Liquid leaves a drone's 10 litre pesticide tank through this cap, which closes a neck pointing down and connects the pump's suction hose. The neck has a 40 mm outside thread, 4 mm in pitch and 12 mm long. On its end face lies a rubber ring, 36.2 mm outside, 28 mm inside and 2 mm thick, to be squeezed to 1.7 mm; the ring also holds a strainer and should stay in the cap when that comes off for cleaning. On the axis, an elbow with a G1/4 thread 7 mm long screws in from below. Pressure is only the liquid's own head. Wet gloves must be able to turn it. The shop's moulds can't form threads; 6,000 a year.

Polypropylene resists the sprays and moulds well, so the cap is injection moulded as a plain drafted cup. Both threads are cut afterwards: the 40 mm one on the lathe, with a groove where the tool runs out, and the G1/4 with a tap.

The floor is 2.5 mm thick. The skirt is moulded nearly 5 mm thick, and the lathe leaves 2.4 to 2.9 mm of it outside the thread and its groove. The skirt is 13.7 mm deep, which is the neck's 12 mm of thread plus the squeezed ring. A recess at its bottom, 35.6 mm wide, is 0.6 mm tighter than the ring and keeps it in the cap, and the strainer with it.

A boss 6.5 mm high stands on the outside for the elbow. With the floor it gives 9 mm of depth for a 7 mm thread, and about 2.9 mm of wall round it. Ten ribs on the skirt give a wet glove its hold.

The part in CadQuery (millimetres):

```python
"""Outlet cap, drawn upside down: in use, +z points down."""

import cadquery as cq

SUMP_D = 40
OUTLET_BOSS = 9
NECK_THREAD = 12
CAP_WALL = 2.5
CAP_SEAL_SET = 1.7
CAP_STOCK, CAP_SEAT, CAP_RELIEF = 2.2, 1.2, (0.2, 6)  # the thread runs out in a groove
G14 = (13.16, 1.337)


def screw_cap(d, ribs):
    """A ribbed cap for a neck of this thread diameter; z = 0 is the face that presses the seal."""
    r, skirt, outer, (depth, width) = d / 2, NECK_THREAD + CAP_SEAL_SET, d / 2 + CAP_WALL, CAP_RELIEF
    cut = [(r - CAP_STOCK, 0), (r - CAP_STOCK, -CAP_SEAT), (r + depth, -CAP_SEAT), (r + depth, -width), (r, -width), (r, -skirt)]
    body = (
        cq.Workplane("XZ")
        .polyline([(outer + 0.4, -skirt), (outer, CAP_WALL), (0, CAP_WALL), (0, 0), *cut])
        .close()
        .revolve(360, (0, 0), (0, 1))
        .faces(">Z")
        .edges()
        .fillet(2)
    )
    rib = cq.Solid.makeCone(2, 1.3, skirt - 0.5)
    grip = (
        cq.Workplane("XY", origin=(0, 0, -skirt))
        .polarArray(outer, 180 / ribs, 360, ribs)
        .eachpoint(lambda loc: rib.moved(loc))
    )
    return body.union(grip)


boss = cq.Workplane(obj=cq.Solid.makeCone(9.7, 9.5, OUTLET_BOSS))

result = (
    screw_cap(SUMP_D, 10)
    .union(boss)
    .faces(">Z")
    .workplane(origin=(0, 0, OUTLET_BOSS))
    .hole(G14[0])
)
```
